Steel bands hold the lower batteries of a research car against a hoop. Each band is a 25 mm wide strip of 1.5 mm stainless steel. At both ends it bends outward at a right angle into a tab, and an M6 cap screw with a 10 mm head draws the tab onto the hoop.

The tab is flat for 22 mm, from its free edge to the start of the bend, whose inside radius is 2 mm. The screw sits 11 mm from the free edge. The band pulls with up to 334 N, square to the tab, about 13.7 mm from the screw's axis.

Under the screw head alone the tab would peel up. Design a piece to go between head and tab that prevents this. Sixty a year; it lies in the open.

The sum shows why a round washer is not enough. From the edge of the screw's head to the band is 8.7 mm, so 334 N bends the tab with 2.9 N m. A strip of 25 x 1.5 mm then sees about 300 MPa, and 304 stainless yields near 205. A plain M6 washer, 12 mm across, shortens the lever to 7.7 mm and still leaves about 270 MPa. A wide one, 18 mm across, would leave about 165 MPa at its edge, but it is only 1.6 mm thick: through the screw's hole, with the full 13.7 mm as lever, washer and tab together can see up to about 390 MPa.

So the washer is a plate that covers the whole flat of the tab, 22 x 25 mm, and ends just where the bend begins. The band now pulls against its edge, though the line of the pull stays 13.7 mm from the screw's axis. Through the 6.6 mm hole, where it is weakest, 3.04 mm sheet sees at most 334 x 13.7/28 = 163 MPa, still below 205.

It is laser cut from stainless steel, like the band, so it needs no coating. The corners have a 2 mm radius and tumbling removes the burr, because hands reach past it to the batteries.

The part in build123d (millimetres):

```python
"""Lower band washer."""

from functools import cache
from build123d import *

UP = (Align.CENTER, Align.CENTER, Align.MIN)
CUT = Mode.SUBTRACT
T09 = 0.91
T15 = 1.52
T19 = 1.9
T30 = 3.04
T48 = 4.76
BEND_R = {T09: 1.5, T15: 2, T19: 2.5, T30: 4, T48: 6}
CLEAR = {3: 3.4, 4: 4.5, 6: 6.6, 8: 9, 10: 11}
BATTERY_W = 138
HOOP_Y = 497
PAIR_Y = 343
BAND_H = 25
BAND_PLAY = 1.5
BAND_TAB = 11
LOW_BAND_BOLT = HOOP_Y - PAIR_Y


def outline(points, plane=Plane.XY):
    """A closed sketch through points (u, v) or (u, v, corner radius)."""
    with BuildSketch(plane) as sketch:
        with BuildLine():
            Polyline([p[:2] for p in points], close=True)
        make_face()
        for u, v, radius in (p for p in points if len(p) == 3):
            fillet(sketch.vertices().sort_by_distance((u, v, 0))[0], radius)
    return sketch.sketch


def both_sides(points):
    """Half an outline and its mirror image across u."""
    return [*points, *[(p[0], -p[1], *p[2:]) for p in reversed(points)]]


def plate(points, thick, plane=Plane.XY, mode=Mode.ADD):
    extrude(outline(points, plane), thick, dir=plane.z_dir, mode=mode)


def disc(d, z0, z1, spots=((0, 0),), mode=Mode.ADD):
    with Locations([(x, y, min(z0, z1)) for x, y in spots]):
        Cylinder(d / 2, abs(z1 - z0), align=UP, mode=mode)


def band_washer(width, bolt):
    """Backs a band's tab right up to its bend."""
    with BuildPart() as washer:
        plate(both_sides([(BAND_TAB, BAND_H / 2, 2), (width / 2 + BAND_PLAY + T15 + BEND_R[T15] - bolt, BAND_H / 2, 2)]), T30)
        disc(CLEAR[6], 0, T30, mode=CUT)
    return washer.part


@cache
def make_lower_band_washer():
    return band_washer(2 * BATTERY_W, LOW_BAND_BOLT)


result = make_lower_band_washer()
```
